- Carries and insulates one secondary coil on a leg of a split transformer core.
- Core leg: 14.5 × 20 mm, but it may come out up to 0.6 larger each way. The bobbin must sit centred on it.
- Coil: 100 turns of 1.5 mm enamelled wire in two layers, 3.2 thick, plus 0.3 of tape.
- Both wire ends leave at the rear, on the leg's outer side.
- At the front, a second core piece of the same section enters by 3.2 mm each time the transformer is closed.
- Room in the case: 27 × 32 mm, 117 long.
- Winding up to 120 °C; UL 94 V-0.
- 40,000 a year.

Between the core and the case there are only about 6 mm on each side, and the coil takes 3.5 of them. The tube therefore has to be thin: about 1 mm at its ends and 1.5 in the middle. Glass-filled PBT stays stiff at that thickness under winding tension and bears 120 °C.

The bore is moulded from both ends, with half a degree of draft, and is narrowest in the middle at 15.3 × 20.8 mm, so the largest core still passes. Four crush ribs there reach in to the nominal core size and centre it.

Flanges of 26 × 31.4 mm stand 3.8 mm above the tube's sides, just over the coil and tape, and leave 113 mm for winding. Rounded tube corners spare the enamel. One 6 mm notch in the rear flange lets both wire ends out, and a chamfer at the front mouth leads the second core piece in.

The model, in CadQuery:

```python
"""Bobbin. Lies along y, with a notch for both ends of the coil in its rear flange."""

from math import radians, tan
import cadquery as cq

FINE_DRAFT = 0.5
PLAY = 0.1
CRUSH_T = 1
CRUSH_H = 0.5
BUILD = 14.5
STRIP = 20
SWELL = 0.6  # a wound core comes up to so much larger in build and width
BOBBIN_L = 116
LEAD_IN = 0.5
BORE_RIB_L = 20
BORE_W, BORE_H = BUILD + SWELL + 2 * PLAY, STRIP + SWELL + 2 * PLAY
TUBE_W, TUBE_H, TUBE_R = 18.4, 24, 1.5
FLANGE_W, FLANGE_H, FLANGE_T, NOTCH_W = 26, 31.4, 1.5, 6
COIL_L = BOBBIN_L - 2 * FLANGE_T


def prism(plane, points, width):
    """An outline on the plane, extruded evenly to both sides."""
    return cq.Workplane(plane).polyline(points).close().extrude(width / 2, both=True)


flange_y, grow = (BOBBIN_L - FLANGE_T) / 2, BOBBIN_L * tan(radians(FINE_DRAFT))

tube = (
    cq.Workplane("XY")
    .rect(TUBE_W, COIL_L + 1)
    .extrude(TUBE_H / 2, taper=FINE_DRAFT)
    .edges("|Y and >Z")
    .fillet(TUBE_R)
)
flange = (
    cq.Workplane("XY", origin=(0, flange_y, 0))
    .rect(FLANGE_W, FLANGE_T)
    .extrude(FLANGE_H / 2, taper=FINE_DRAFT)
    .edges("|Y and >Z")
    .fillet(2 * TUBE_R)
)
half = tube.union(flange).union(flange.mirror("XZ"))
bobbin = half.union(half.mirror("XY"))

bore = (
    cq.Workplane("ZX", origin=(0, -BOBBIN_L / 2, 0))
    .rect(BORE_H + grow, BORE_W + grow)
    .extrude(BOBBIN_L / 2, taper=FINE_DRAFT)
)
bobbin = bobbin.cut(bore).cut(bore.mirror("XZ"))

for s in (-1, 1):  # crush ribs centre the bobbin on the core
    rib = (-BORE_RIB_L, 2 * CRUSH_H), (-BORE_RIB_L / 2, 0), (BORE_RIB_L / 2, 0), (BORE_RIB_L, 2 * CRUSH_H)
    bobbin = bobbin.union(prism("XY", [(s * (BUILD / 2 + out), y) for y, out in rib], CRUSH_T))
    bobbin = bobbin.union(prism("YZ", [(y, s * (STRIP / 2 + out)) for y, out in rib], CRUSH_T))

notch = cq.Workplane("XY", origin=(TUBE_W / 2 + 0.3, COIL_L / 2 - 1, 0)).box(
    FLANGE_W, BOBBIN_L, NOTCH_W, centered=(False, False, True)
)
mouth = (  # leads the second core piece in
    cq.Workplane("ZX", origin=(0, -BOBBIN_L / 2, 0))
    .rect(BORE_H + grow + 2 * LEAD_IN, BORE_W + grow + 2 * LEAD_IN)
    .extrude(2 * LEAD_IN, taper=45)
)

result = bobbin.cut(notch).cut(mouth)
```
